- Closes the rear of a small joint motor, holds its sensor board and carries the motor on a bracket.
- Datum: bracket face z = 0, motor axis; plugs enter from -Y. "Diagonals" are at 45° to X and Y.
- Bracket: four M3 screws on a 30 mm circle, on the diagonals, entering 3 to 4.5 mm.
- Motor base: flat rear face at z = 5; 45.96 mm step up to z = 6.02, then a 49 mm rim. Four M2.5 threads on a 41 mm circle, on the diagonals. One 1.7 mm locating hole, 1.7 deep, at (11.6, 13.6).
- Sensor board: underside at z = 3.1, 23.8 mm disc, 9.6 mm stem to y = -21.7; four M1.6 screws on an 18 mm circle, on the diagonals, reaching 1.5 mm below it.
- Two sockets, up to 7.8 mm wide, between z = 1.35 and 5.1, y = -16.9 to -21.3.
- Load: 200 N sideways at z = 31.
- Dry, -10 to 80 °C; 3,000 a year.

All three screw patterns lie on the diagonals, so four spokes, each 6 mm wide, can hold everything. Between them the cover is milled down to a 0.8 mm floor to save mass.

I turn it from aluminium 6061-T6, then mill and tap it. One chucking gives the 46 mm register, which fits the base's step with 0.04 mm of clearance, and the 24 mm board seat at z = 3.1.

The M3 threads run through 5 mm of spoke, so a screw entering 4.5 mm stops 0.5 mm short of the base. The sideways push makes 200 x 31 = 6,200 N mm. Along a diagonal, that pulls the outermost screw with 6,200 / 30 = 207 N.

The M2.5 heads are countersunk to keep the bracket face flat. A 1.5 mm hole, 2.8 deep, takes a spring pin that sets the cover's position.

The plug notch is 10 mm wide and 5 mm high and starts 15 mm from the axis. A 1 mm bridge above it keeps the rim closed.

The model, in build123d:

```python
"""Rear cover. Mounting face on z = 0. Each of four spokes holds a cover screw, a mounting thread and a board screw."""

from math import cos, radians, sin
from build123d import *

OUTER_D = 49
LENGTH = 31
BARE_LENGTH = 26
EDGE = 0.1
LEAD_IN = 0.3
DIAGONAL = 45
M1_6 = 1.6
M3 = 3
COVER_H, COVER_EDGE = 6, 0.4
NOTCH_W, NOTCH_H = 10, 5
NOTCH_BACK = 15  # from the axis
REGISTER_D = 46
COVER_FLOOR, POCKET_D, POCKET_R, SPOKE_W = 0.8, 43, 3.5, 6
MOUNT_PCD, COVER_PCD, BOARD_PCD = 30, 41, 18
BOARD_SEAT_D, BOARD_Z, BOARD_THREAD = 24, 3.1, 2.05
COVER_HOLE_D, COVER_SINK_D = 2.9, 5.8
DOWEL_SEAT_D, DOWEL_SEAT_H = 1.5, 2.8  # tight in the cover; the longest pin stays off the floor of the base's hole
DOWEL_AT = (17.8, 1.4)  # along and across a spoke
BASE_Z = LENGTH - BARE_LENGTH


def half_section(*corners):
    """The sketch of a turned piece from its corners: (diameter, z), or (diameter, z, chamfer)."""
    with BuildSketch(Plane.XZ) as section:
        with BuildLine():
            Polyline([(d / 2, z) for d, z, *_ in corners], close=True)
        make_face()
        for d, z, size in (c for c in corners if len(c) == 3):
            chamfer(section.vertices().sort_by_distance((d / 2, z))[0], size)
    return section.sketch


def turned(x, y, angle):
    a = radians(angle)
    return x * cos(a) - y * sin(a), x * sin(a) + y * cos(a)


with BuildPart() as cover:
    revolve(half_section(
        (0, 0), (OUTER_D, 0, COVER_EDGE), (OUTER_D, COVER_H, EDGE), (REGISTER_D, COVER_H, LEAD_IN),
        (REGISTER_D, BASE_Z), (BOARD_SEAT_D, BASE_Z, LEAD_IN), (BOARD_SEAT_D, BOARD_Z), (0, BOARD_Z)), Axis.Z)
    with BuildSketch(Plane.XY.offset(COVER_FLOOR)) as pocket:
        Circle(POCKET_D / 2)
        with PolarLocations(OUTER_D / 2, 4, DIAGONAL):
            SlotCenterToCenter(OUTER_D - BOARD_PCD, SPOKE_W, mode=Mode.SUBTRACT)
        fillet(pocket.edges().filter_by(GeomType.LINE).vertices().sort_by_distance((0, 0))[-8:], POCKET_R)
    extrude(amount=COVER_H, mode=Mode.SUBTRACT)
    with BuildSketch():
        with Locations((0, -NOTCH_BACK)):
            RectangleRounded(NOTCH_W, OUTER_D / 2, POCKET_R, align=(Align.CENTER, Align.MAX))
    extrude(amount=NOTCH_H, mode=Mode.SUBTRACT)
    with Locations(Plane.YX):
        with PolarLocations(MOUNT_PCD / 2, 4, DIAGONAL):
            CounterSinkHole(M3 / 2, M3 / 2 + LEAD_IN, counter_sink_angle=90)
        with PolarLocations(COVER_PCD / 2, 4, DIAGONAL):
            CounterSinkHole(COVER_HOLE_D / 2, COVER_SINK_D / 2, counter_sink_angle=90)
    with Locations((0, 0, BOARD_Z)):
        with PolarLocations(BOARD_PCD / 2, 4, DIAGONAL):
            Hole(M1_6 / 2, BOARD_THREAD)
    with Locations((*turned(*DOWEL_AT, DIAGONAL), BASE_Z)):
        CounterSinkHole(DOWEL_SEAT_D / 2, DOWEL_SEAT_D / 2 + LEAD_IN, DOWEL_SEAT_H, 90)

result = cover.part
```
